In a robot arm's wrist, a Ø90 barrel holds a drive that turns the Ø75 neck of the next housing; this piece joins the two. All distances run forwards from the front face of the output bearing's inner ring, which is 20 mm in bore and 8 mm wide. A hub fills the rear 4 mm of that bore, held by six M3 screws on Ø14 and two Ø2.5 pins on Ø15.5. A seal lip runs on Ø25 up to 4.2 mm. The drive's fixed nose stands at 5.2 mm, the heads of its six stack screws, on Ø44, at 5.5 mm, and the barrel ends at 10.7 mm. The neck's face is at 23 mm, with a Ø55.5 spigot 4 mm high, six M3 inserts on Ø66 and, midway between two of them on the same circle, a Ø3.5 hole for a Ø3 dowel. The joint peaks at 12 N m and sees 21 N m when its brake closes in motion. Make 200 a year.

The flange bridges 23 mm between bearing and neck and narrows from barrel to neck on the way. A cone from Ø90 to Ø77 does both. It is turned from aluminium 6061-T6, then drilled, and painted on the cone only, since the journal has just 0.01 mm of play in the bearing.

At the back, a Ø19.99 journal enters the bearing for 3.6 mm and stops 0.4 mm short of the hub, so the bearing ring is what gets clamped. The Ø25 seal track runs down to a Ø32 boss, which ends 1.1 mm below the fixed nose.

At the front, a Ø56 pocket 8 mm deep takes the neck's spigot; its further 4 mm just removes metal. The hub screws bear on a web 11.9 mm thick inside a Ø20 recess.

The six neck screws drop 9.2 mm into counterbores, down to a 2.3 mm floor, so short M3 x 8 screws serve. At 2 kN each they carry 6 x 2,000 x 0.15 x 0.033 = 59 N m, against 21.

CAD program (CadQuery, mm):

```python
"""Cone flange. The front face of the bearing's inner ring is at z = 11 and forwards is -Z, so the neck's face is at z = -12."""

import math
import cadquery as cq

BARREL_D = 90
BARREL_R = BARREL_D / 2
SEAM_GAP = 0.5
CONE_W = 12
CONE_D = 77
GEAR_BACK = 33
FLANGE_BACK = 44
CLAMP_GAP = 0.4  # left open at each face that mustn't seat before the crossed roller bearing is clamped
HUB_SPIGOT, LINK_FLOOR, HEAD_BORE = 4, 2.3, 6
DOWEL_HOLE = 2.97
PIN_FIT = 0.02
REGISTER_PLAY = 0.01  # on the diameters that centre the gear
CLEARANCE = {2: 2.2, 2.5: 2.7, 3: 3.4, 4: 4.5, 5: 5.5}
TOOL_RECESS = 20

# The sizes of the small cartridge, with the levels that follow from its gear and bearing
CUP_L, STACK_SCREW = 11, 35
BEARING, SEAL = (20, 36, 8), (25, 32)
HUB_T, HUB_PCD, HUB_N, HUB_HOLE = 3, 14, 6, 3.2
PIN_D, PIN_PCD = 2.5, 15.5
HUB_HEAD_Z, RECESS_D, WAY_D = 2.7, TOOL_RECESS, 7
LINK_PCD, LINK_N, PILOT_D = 66, 6, 56
CUP_Z = GEAR_BACK - CUP_L
BEARING_BACK = CUP_Z - HUB_T
BEARING_Z = BEARING_BACK - BEARING[2]
HEAD_Z = FLANGE_BACK - 0.5 - STACK_SCREW
WRIST_BOSS_Z = HEAD_Z - 3.8  # a wrist flange stays 0.8 below the heads of the stack screws


def polar(r, angle):
    return r * math.cos(math.radians(angle)), r * math.sin(math.radians(angle))


def circle(pcd, count, start=0):
    """The (x, y) of a bolt circle."""
    return [polar(pcd / 2, start + k * 360 / count) for k in range(count)]


def link_circle():
    return circle(LINK_PCD, LINK_N, 180 / LINK_N)


def hub_pins():
    """Two pins between the hub screws key the flange to the hub."""
    return circle(PIN_PCD, 2, 180 / HUB_N)


def chamfered(corners):
    """The outline through (r, z) corners; a third number chamfers that corner."""
    points = []
    for before, corner, after in zip(corners[-1:] + corners, corners, corners[1:] + corners[:1]):
        if len(corner) == 2:
            points.append(corner)
            continue
        for other in (before, after):
            share = corner[2] / math.dist(corner[:2], other[:2])
            points.append(tuple(corner[i] + (other[i] - corner[i]) * share for i in (0, 1)))
    return points


def flange_hub():
    """From the recess for the hub screws, through the central bore and round the bearing seat, to the seal's track."""
    seat, end = (BEARING[0] - REGISTER_PLAY) / 2, BEARING_BACK - HUB_SPIGOT - CLAMP_GAP
    return [(RECESS_D / 2, HUB_HEAD_Z), (WAY_D / 2, HUB_HEAD_Z, 0.4), (WAY_D / 2, end, 0.4), (seat, end, 0.4),
            (seat, BEARING_Z), (SEAL[0] / 2, BEARING_Z, 0.3)]


def wrist_boss(d):
    """The boss that carries a small cartridge's hub down to its flange."""
    return flange_hub() + [(SEAL[0] / 2, WRIST_BOSS_Z), (d / 2, WRIST_BOSS_Z, 0.5), (d / 2, -SEAM_GAP)]


def cone_flange_section():
    return wrist_boss(32) + [(BARREL_R, -SEAM_GAP, 0.4), (BARREL_R, -1.5), (CONE_D / 2, -CONE_W), (PILOT_D / 2, -CONE_W, 0.5),
                             (PILOT_D / 2, -4), (RECESS_D / 2, -4, 0.5)]


corners = cone_flange_section()
width = CONE_W

hub_face = cq.Workplane("XY", origin=(0, 0, HUB_HEAD_Z))
link_face = cq.Workplane("XY", origin=(0, 0, -SEAM_GAP))

flange = (
    cq.Workplane("XZ")
    .polyline(chamfered(corners))
    .close()
    .revolve(360, (0, 0, 0), (0, 1, 0))
)
flange = flange.cut(hub_face.pushPoints(circle(HUB_PCD, HUB_N)).circle(HUB_HOLE / 2).extrude(BEARING_BACK))
flange = flange.cut(hub_face.pushPoints(hub_pins()).circle((PIN_D + PIN_FIT) / 2).extrude(BEARING_BACK))
flange = (
    flange.copyWorkplane(link_face)
    .pushPoints(link_circle())
    .cboreHole(CLEARANCE[3], HEAD_BORE, width - SEAM_GAP - LINK_FLOOR)
)
flange = (
    flange.copyWorkplane(link_face)
    .pushPoints([(LINK_PCD / 2, 0)])
    .hole(DOWEL_HOLE)
)

result = flange
```
